Two openings in a robot arm, one over a cable way and one over a belt, need the same removable closure, so 400 are wanted a year. Each opening lies in a recess of 42.6 x 80.6 mm with 5.3 mm corner radii, 5.5 mm deep, with four M3 threads in its floor at 14 mm and 35 mm from the centre lines. At one of them, another link of the arm sweeps past 1 mm above the surrounding surface, so nothing may stand out, and the closure carries no load beyond knocks and wiping in a dry room.

Nothing may rise above the recess, which is 5.5 mm deep. An M3 cap screw's head takes 3 mm, so the lid can be 2.5 mm thick at most. I use 2 mm of 6061 sheet, which leaves the heads 0.5 mm below the surface.

The outline is 42 x 80 mm with 5 mm corners. That gives 0.3 mm all round, so the lid drops in and lifts out without prising. Four 3.4 mm holes match the threads.

It is flat, so it is laser cut, tumbled to take off the burr, and anodised. Countersinks or a folded rim would add work, and the recess already protects heads and edges.

The model, in CadQuery:

```python
"""Link lid. Its centre is at X 65, Y 0; its underside, on the recess's floor, is at Z 0."""

import cadquery as cq


def both(*points):
    """The points and their images across X."""
    return [(x, side * y) for x, y in points for side in (1, -1)]


SCREW = {2.5: (0.45, 2.9, 5, 4.5, 2), 3: (0.5, 3.4, 6, 5.5, 2.5), 4: (0.7, 4.5, 7.5, 7, 3), 5: (0.8, 5.5, 10, 8.5, 4), 6: (1, 6.6, 11, 10, 5), 8: (1.25, 9, 15, 13, 6)}
LID_X = (44, 86)
LID_W = 80
LID_T = 2
LID_SCREWS = both((51, 35), (79, 35))

lid = (
    cq.Workplane("XY")
    .center(sum(LID_X) / 2, 0)
    .rect(LID_X[1] - LID_X[0], LID_W)
    .extrude(LID_T)
    .edges("|Z")
    .fillet(5)
)

# Clearance holes
holes = cq.Workplane("XY").pushPoints(LID_SCREWS).circle(SCREW[3][1] / 2).extrude(LID_T)

result = lid.cut(holes)
```
